The spray tank of a drone carries 10 litres of pesticide mix, with air space above, and also bears the batteries and the pump. Positions are from the ground at the machine's centre, y rearwards. The legs on each side lean inwards by 19°; their axes are 460 mm apart at 17 mm height. The tank hangs on four M5 screws whose faces, parallel to the legs, lie at x = ±136, y = ±32, z = 247 mm. A battery tray takes M5 screws at x = ±62, y = −104 and 56, z = 292.5; a pump plate at x = ±42, y = −51 and 31, z = 111.5. A filler neck needs a 65 mm hole at y = −190 on top, an outlet neck a 23 mm hole in the front underside, and a terrain sensor four M5 points there, 72 × 60 mm apart. Inside, a weighted hose runs from the outlet neck down to the tank's floor and draws the liquid from there. In a 3 g landing the liquid presses with 294 N. 200 a year.

At 200 a year, a closed vessel with a seamless wall suits rotational moulding. HDPE resists the chemicals and can be welded to the necks. The process wants an even wall and soft corners, so the wall is 3 mm, the edges are rounded 14 mm, and the nose blends into its flanks at 65 mm.

The sides lean 19° to lie along the legs. The underside slopes from all round to a flat keel 115 mm wide, where the last liquid gathers. At 171 mm high and 455 mm long the tank holds 13 litres to the brim, which leaves 3 litres of air. Marks on both front facets show 6 to 10 litres.

Every screw point is a blind boss for a brass insert with a 2.5 mm flange. The wall runs unbroken round it, so no screw can leak. Two 5 mm beads across the roof lift the battery tray's screw points, leaving a gap under the tray.

The model, in CadQuery:

```python
"""Tank."""

import math
import cadquery as cq

SKID_X = 230
FOAM_D = 34
SKID_Z = FOAM_D / 2
LEG_SPLAY = 19
TANK_RAIL_S = 227
TANK_TOP, TANK_BOTTOM, TANK_WALL, TANK_ROUND = 285, 114, 3, 14
TANK_FRONT, TANK_REAR, TANK_GAP = -250, 205, 16.5  # the gap lies between its side and the legs' axes
KEEL_W, KEEL_FRONT, KEEL_REAR = 62, -72, 100
BILGE_SLOPE, BOW_SLOPE, STERN_SLOPE = 35, 37, 42
BOW_W, BOW_ANGLE, STERN_W, STERN_ANGLE = 40, 32, 66, 37
BOW_ROUND = 65  # blends the nose into its flanks, and so arches the top of the sloping underside
TICK_ZS, TICK_Y, TICK_L = (208.5, 219, 229, 239.5, 249.5), -150, 18  # 6 to 10 litres; it holds 13
INSERT_D = 8
INSERT_DEEP = 9
BOSS_PIN, BOSS_PIN_L = 7.4, 12.5  # the hole as moulded
BOSS_HOLE, BOSS_DEEP = INSERT_D - 0.1, INSERT_DEEP + 1  # and as drilled
BEAD_YS, BEAD_SIZE, BEAD_H, BEAD_ROUND = (-80, 80), (200, 36), 5, 10  # across the roof, under the tray's screws
FILLER_Y = -190
FILLER_HOLE = 65
OUTLET_RISE = 36
OUTLET_HOLE = 23
TANK_CLAMP_Y = 32
TANK_SCREW_S = 21
PACK_Y = -24
TRAY_SCREWS = [(x, y) for x in (-62, 62) for y in BEAD_YS]
PUMP_Y = -10
PUMP_PLATE_SCREWS = [(x, y) for x in (-42, 42) for y in (-41, 41)]
SIDES = [cq.Location((0, 0, 0), (0, 0, angle)) for angle in (0, 180)]
GEARS = [side * cq.Location((SKID_X, 0, SKID_Z), (0, -LEG_SPLAY, 0)) for side in SIDES]  # x outward, z up the legs
BOW = cq.Location((0, KEEL_FRONT, TANK_BOTTOM), (180 - BOW_SLOPE, 0, 0))  # z out of the sloping underside, y up it
OUTLET, FILLER = BOW * cq.Location((0, OUTLET_RISE, 0)), cq.Location((0, FILLER_Y, TANK_TOP))
TANK_CLAMPS = [gear * cq.Location((0, y, TANK_RAIL_S)) for gear in GEARS for y in (-TANK_CLAMP_Y, TANK_CLAMP_Y)]
INSERTS = [*[place * cq.Location((-TANK_GAP, 0, TANK_SCREW_S), (0, 90, 0)) for place in TANK_CLAMPS],
           *[cq.Location((x, y + PACK_Y, TANK_TOP + BEAD_H)) for x, y in TRAY_SCREWS],
           *[cq.Location((x, y + PUMP_Y, TANK_BOTTOM), (180, 0, 0)) for x, y in PUMP_PLATE_SCREWS],
           *[BOW * cq.Location((x, y, 0)) for x in (-36, 36) for y in (62, 122)]]  # the last four take a terrain radar


def tank_faces():
    """A point and the outward direction of each facet."""
    sin, cos = (lambda a: math.sin(math.radians(a))), (lambda a: math.cos(math.radians(a)))
    faces = [((0, 0, TANK_TOP), (0, 0, 1)), ((0, 0, TANK_BOTTOM), (0, 0, -1)), ((0, TANK_FRONT, 0), (0, -1, 0)), ((0, TANK_REAR, 0), (0, 1, 0)),
             ((0, KEEL_FRONT, TANK_BOTTOM), (0, -sin(BOW_SLOPE), -cos(BOW_SLOPE))), ((0, KEEL_REAR, TANK_BOTTOM), (0, sin(STERN_SLOPE), -cos(STERN_SLOPE)))]
    for s in (1, -1):
        faces += [((s * (SKID_X - TANK_GAP / cos(LEG_SPLAY)), 0, SKID_Z), (s * cos(LEG_SPLAY), 0, sin(LEG_SPLAY))),
                  ((s * KEEL_W, 0, TANK_BOTTOM), (s * sin(BILGE_SLOPE), 0, -cos(BILGE_SLOPE))),
                  ((s * BOW_W, TANK_FRONT, 0), (s * cos(BOW_ANGLE), -sin(BOW_ANGLE), 0)),
                  ((s * STERN_W, TANK_REAR, 0), (s * cos(STERN_ANGLE), sin(STERN_ANGLE), 0))]
    return faces


def tank_bead(wall):
    return (
        cq.Workplane("XY")
        .rect(*[size - 2 * wall for size in BEAD_SIZE])
        .extrude(-3 * BEAD_ROUND)
        .edges("|Z").fillet(BEAD_ROUND + 4 - wall)
        .faces(">Z").edges().fillet(BEAD_ROUND - wall)
    )


def tank_body(wall):
    """The tank as a solid, or with a wall the room inside it."""
    core = cq.Workplane("XY").box(1000, 1000, 1000)
    for point, way in tank_faces():
        origin = cq.Vector(*point) - cq.Vector(*way) * TANK_ROUND
        plane = cq.Plane(origin=origin, normal=way)
        core = core.cut(cq.Workplane(plane).rect(3000, 3000).extrude(2000))
    core = core.edges("|Z").edges("<Y").fillet(BOW_ROUND - TANK_ROUND).solids()
    body = core.union(core.shell(TANK_ROUND - wall))
    for y in BEAD_YS:
        body = body.union(tank_bead(wall).translate((0, PACK_Y + y, TANK_TOP + BEAD_H - wall)))
    return body


def tank_ticks():
    """Level marks on both front facets."""
    x = BOW_W + (TICK_Y - TANK_FRONT) * math.tan(math.radians(BOW_ANGLE))
    places = [cq.Location((s * x, TICK_Y, z), (0, 0, -s * BOW_ANGLE)) for s in (1, -1) for z in TICK_ZS]
    return cq.Workplane("XY").pushPoints(places).box(0.8, TICK_L, 2)


def tank_boss():
    """The wall as it builds up round a pin of the mould."""
    return (
        cq.Workplane("XY", origin=(0, 0, -TANK_WALL / 2))
        .circle(BOSS_PIN / 2 + TANK_WALL)
        .extrude(-(BOSS_PIN_L + TANK_WALL / 2))
        .faces("<Z").edges().fillet(TANK_WALL)
    )


tank = tank_body(0).cut(tank_body(TANK_WALL)).cut(tank_ticks())

boss = tank_boss().val()
pin = cq.Workplane("XY").circle(BOSS_PIN / 2).extrude(-BOSS_PIN_L).val()
drilled = cq.Workplane("XY").circle(BOSS_HOLE / 2).extrude(-BOSS_DEEP).val()
for place in INSERTS:
    tank = tank.union(cq.Workplane(obj=boss.moved(place)))
for place in INSERTS:
    tank = tank.cut(cq.Workplane(obj=pin.moved(place))).cut(cq.Workplane(obj=drilled.moved(place)))

for place, d in ((OUTLET, OUTLET_HOLE), (FILLER, FILLER_HOLE)):
    opening = cq.Workplane("XY").circle(d / 2).extrude(TANK_WALL + 1, both=True).val()
    tank = tank.cut(cq.Workplane(obj=opening.moved(place)))

result = tank
```
